A spraying drone carries 72 L of crop chemicals in water, 706 N, in this tank under its hub. From the centre of the rotors' arm plane (y to the rear, z up), frame tubes leave x = ±323 free, the ground is at z = -627, and y may run to ±650, but four 35 mm landing legs slope through this room, with their axes at x = ±276, y = ±379 where z = -200 and at x = ±311, y = ±430 where z = -300; the tank rests on two 25 mm cross tubes in 45 mm foam sleeves, at y = -222, z = -370 and y = 222, z = -343, and is held from above by four bolted points at x = ±107, y = ±222, z = -200. A filler with a 166 mm spigot stands at y = -458, z = -155, two pumps are mounted on the front, and two suction outlets, a level sensor and a drain need 25 mm holes at the lowest place; the load should lie close under the centre, and 150 tanks are needed a year.

HDPE stands up to crop chemicals, and fittings can be welded to it. At 150 a year a large hollow body is best rotomoulded: the tool is cheap and there is no seam to weld. The wall is 3 mm and the edges have 9 mm radii, so the powder flows into them.

The filler has to be at the front, but the load belongs in the middle. So a tall front part with filler column and sump joins a long, shallow body that reaches back to y = 600. Its floor rises 68 mm over 945 mm toward the rear, and the liquid runs forward to the sump. There the three rear holes and the drain are cut.

The tank is 624 mm wide at most, 11 mm inside the free room on each side. From y = 180 back it narrows to 380 mm at the rear, and so clears the landing legs by more than 10 mm. Shallow grooves over the front sleeves locate it; the rear sleeves meet a plain floor. The pump mounts are welded to a closed wall, so they can't leak.

CAD program (build123d, mm):

```python
"""Tank."""

import functools
import math
from build123d import *

SPACER_R = (313.5, 175)
HANGER_X = 338
HANGER_Y = SPACER_R[0] * math.sqrt(0.5)
FRONT_CROSS_Z = -370
TANK_TOP, TANK_REAR, COLUMN_TOP, COLUMN_Y, TANK_WALL, TANK_EDGE, TANK_CREASE = -200, 600, -155, -555, 3, 9, 3
CUSHION, CUSHION_X, CUSHION_SQUEEZE = 45, (80, 280), 1.5      # sponge sleeves on the lower cross tubes take up the moulding's scatter
GROOVE_EDGE = 6                                      # only the front pair lies in grooves, and the liquid runs between them
TANK_BROW, TANK_WAIST, SUMP_HEEL, SUMP_NAPE = (-320, -188), (-425, -495), (-340, -570), (-262, -188)
TANK_FRONT = ((TANK_BROW, TANK_WAIST, (-445, SUMP_HEEL[1]), SUMP_HEEL, SUMP_NAPE), (20, 20, 62, 0, 0), 265, 312)
TANK_BODY = (((-290, TANK_TOP), (-345, -363), (TANK_REAR, -295), (TANK_REAR, TANK_TOP)), (0, 0, 420, 16), 190, 298)       # long and shallow, it brings the load under the rotors' middle
TANK_COLUMN = (((COLUMN_Y, COLUMN_TOP), (COLUMN_Y, -265), (-412, -558), (-295, -330), (-295, COLUMN_TOP)), (20, 20, 0, 0, 0), 78, 98)
NECK_Y = -458
NECK_HOLE = 166
OUTLET_X = (170, -170, 0)
OUTLET_UP = 33
OUTLET_HOLE = 25
DRAIN_Y = -385                                       # in the sump's floor
DOWN = (0, 0, -1)


def plain(at, along, d, depth, **more):
    return {"at": tuple(at), "along": tuple(along), "d": d, "depth": depth, **more}


def drill(holes):
    """Takes a list of holes out of the part being built."""
    tools = []
    for hole in holes:
        mouth = Plane(hole["at"], z_dir=hole["along"])
        size = hole.get("ream", hole["d"])
        tool = Solid.make_cylinder(size / 2, hole["depth"], mouth)
        if "tap" in hole:
            tool += Solid.make_cylinder(hole["tap"] / 2, hole["tap_depth"], mouth)
        if "point" in hole:
            tool += Solid.make_cone(size / 2, 0, size / 2 / math.tan(math.radians(hole["point"] / 2)), mouth.offset(hole["depth"]))
        if "countersink" in hole:
            tool += Solid.make_cone(hole["countersink"] / 2, size / 2, (hole["countersink"] - size) / 2, mouth)
        tools.append(tool)
    add(tools, mode=Mode.SUBTRACT)


def rod(at, along, d, length, mode=Mode.ADD):
    add(Solid.make_cylinder(d / 2, length, Plane(at, z_dir=along)), mode=mode)


def sharp_edges(part):
    """The edges at which two faces meet at an angle."""
    normals = {}
    for face in part.faces():
        for edge in face.edges():
            normals.setdefault(edge, []).append(face.normal_at(edge @ 0.5))
    return ShapeList(edge for edge, pair in normals.items() if pair[0].get_angle(pair[-1]) > 5)


@functools.cache
def slab_core(points, bevels, flat, half):
    """An anticlockwise outline in YZ, flat out to each side and then bevelled, less the radius of its edges."""
    with BuildPart() as core:
        Box(2 * (half - TANK_EDGE), 2000, 2000)
        for a, b, bevel in zip(points, points[1:] + points[:1], bevels):
            inward = Vector(0, a[1] - b[1], b[0] - a[0]).normalized()
            for side in (0, 1, -1) if bevel else (0,):
                way = (inward - Vector(side * bevel / (half - flat), 0, 0)).normalized()
                split(bisect_by=Plane(Vector(side * flat, *a) + way * TANK_EDGE, z_dir=way))
    return core.part


@functools.cache
def tank_form(inset):
    """The tank as a solid, with all its faces moved inward by inset."""
    cores = [slab_core(*part) for part in (TANK_FRONT, TANK_BODY, TANK_COLUMN)]
    with BuildPart() as form:
        for core in cores:
            add(core.solid().offset_3d([], TANK_EDGE - inset))
        fillet(sharp_edges(form.part), TANK_CREASE + inset)
        groove = CUSHION / 2 - CUSHION_SQUEEZE + inset
        for s in (1, -1):
            with Locations(Plane((s * CUSHION_X[0], -HANGER_Y, FRONT_CROSS_Z), x_dir=DOWN, z_dir=(s, 0, 0))):
                Sphere(groove, arc_size2=0, align=None, mode=Mode.SUBTRACT)
                Cylinder(groove, HANGER_X, align=(Align.CENTER, Align.CENTER, Align.MIN), mode=Mode.SUBTRACT)
        fillet(sharp_edges(form.part), GROOVE_EDGE - inset)
    return form.part


def outlet_plane(x):
    """On the sump's rear wall: x toward the nearer flank, z outward."""
    heel, up = Vector(x, *SUMP_HEEL), (Vector(0, *SUMP_NAPE) - Vector(0, *SUMP_HEEL)).normalized()
    return Plane(heel + up * OUTLET_UP, x_dir=(math.copysign(1, x), 0, 0), z_dir=up.cross(Vector(1, 0, 0)))


TANK_PORTS = [*map(outlet_plane, OUTLET_X), Plane((0, DRAIN_Y, SUMP_HEEL[1]), x_dir=(1, 0, 0), z_dir=DOWN)]
TANK_HOLES = [plain(port.origin, -port.z_dir, OUTLET_HOLE, 8) for port in TANK_PORTS]

with BuildPart() as tank:
    add(tank_form(0))
    add(tank_form(TANK_WALL), mode=Mode.SUBTRACT)
    rod((0, NECK_Y, COLUMN_TOP), DOWN, NECK_HOLE, 2 * TANK_WALL, Mode.SUBTRACT)
    drill(TANK_HOLES)

result = tank.part
```
